One stud carries the whole electrode in our EDM chuck and lets it tilt ±2.8° on a ball. Measure everything from the ball's centre, z up.

- **Tilt plate:** hangs on the ball by a seat of 17.02 mm radius, from z 0 up to a 23 mm opening; its top is at z 14.
- **Insulating plate:** screwed under the tilt plate. It has a 38 mm recess with its floor at z -7.1, and must not let the seat lift off the ball. The live electrode plate starts at z -14.
- **Swivel ring:** 20 mm bore from z 18 to 40; it turns with the stud.
- **Fixed flange:** 16 mm bore from z 40 to 66.1. The stud turns in it.
- **Disc springs:** bore 16.3 mm, from z 66.1 to 70, then washer and M12 lock nut up to z 87.4. They pull 3.7 kN.
- **Ram plate:** at z 96.

Electrode and plates weigh 126 kg. Make 120 a year.

Everything here is round about one axis, so the stud is turned in one piece from C45 bar. The M12 thread is the weakest section: 3,700 / 84.3 = 44 MPa, which C45 bears easily.

- **Ball:** 34 mm across. The weight rests on its upper half, over the ring between 23 and 34 mm: 1,240 / 492 = 2.5 MPa.
- **Cut ball:** it ends 4 mm below its centre. A full ball would reach z -17, through the insulation and below the live plate's upper face.
- **Pip:** a smaller sphere of 7 mm radius about the same centre stands 0.1 mm off the recess's floor. It keeps the seat from lifting, and the gap stays the same at any tilt.
- **Shank:** 20.04 mm for a press fit in the swivel ring, then 15.96 mm to turn in the flange. The smaller journal runs on to z 70, so it also centres the springs.

The model, in build123d:

```python
"""Ball stud. The ball's centre, from which the brief measures, lies at z = 72 here."""

import math
from build123d import *

ADD, CUT = Mode.ADD, Mode.SUBTRACT
TURNS = {"+Z": (0, 0, 0), "-Z": (180, 0, 0), "+X": (0, 90, 0), "-X": (0, -90, 0), "+Y": (-90, 0, 0), "-Y": (90, 0, 0)}
CENTRE_D = 2  # centre holes of slender turned pieces


def at(x=0, y=0, z=0, way="+Z", spin=0):
    """A place whose own z axis points the given way."""
    return Location((x, y, z), TURNS[way]) * Rot(0, 0, spin)


def polar(radius, angle):
    return radius * math.cos(math.radians(angle)), radius * math.sin(math.radians(angle))


def within(frames, places):
    return [frame * place for frame in frames for place in places]


FLANGE_Z = 112
BALL_R = 17
BALL_Z = 72
STUD_D = 20
STUD_JOURNAL = 16
STUD_SEAT = 142
PIP_R = 7


def outline(points):
    """A face through corners (u, v) or (u, v, radius)."""
    if sum(a[0] * b[1] - b[0] * a[1] for a, b in zip(points, [*points[1:], points[0]])) < 0:
        points = points[::-1]
    with BuildSketch(mode=Mode.PRIVATE) as sketch:
        Polygon(*[p[:2] for p in points], align=None)
        for radius in sorted({p[2] for p in points if len(p) > 2 and p[2]}):
            corners = [p[:2] for p in points if p[2:] == (radius,)]
            fillet([v for v in sketch.vertices() if any(math.dist((v.X, v.Y), c) < 1e-4 for c in corners)], radius)
    return sketch.sketch


def rounds(places, d, z0, z1, mode=ADD):
    """A cylinder along the z axis of each place."""
    with Locations(*within(places, [at(z=(z0 + z1) / 2)])):
        Cylinder(d / 2, abs(z1 - z0), mode=mode)


def disc(d, z0, z1, mode=ADD):
    rounds([at()], d, z0, z1, mode)


def centre_hole(end):
    """60 degrees, for the tailstock."""
    revolve(end * (Plane.XZ * outline([(0, 0), (CENTRE_D / 2, 0), (0, -polar(CENTRE_D, 60)[1])])), end.z_axis, mode=CUT)


with BuildPart() as stud:
    with Locations(at(z=BALL_Z)):
        Sphere(BALL_R)
    disc(2 * BALL_R, BALL_Z - BALL_R, BALL_Z - 4, CUT)
    for d, top in ((STUD_D + 0.04, FLANGE_Z), (STUD_JOURNAL - 0.04, STUD_SEAT), (12, STUD_SEAT + 20)):
        disc(d, BALL_Z, top)
        chamfer(stud.edges().sort_by(Axis.Z)[-1], 0.5 if d > 12 else 1.2)
    with Locations(at(z=BALL_Z)):  # a pip about the same centre keeps the seat on the ball
        Sphere(PIP_R)
    centre_hole(at(z=STUD_SEAT + 20))

result = stud.part
```
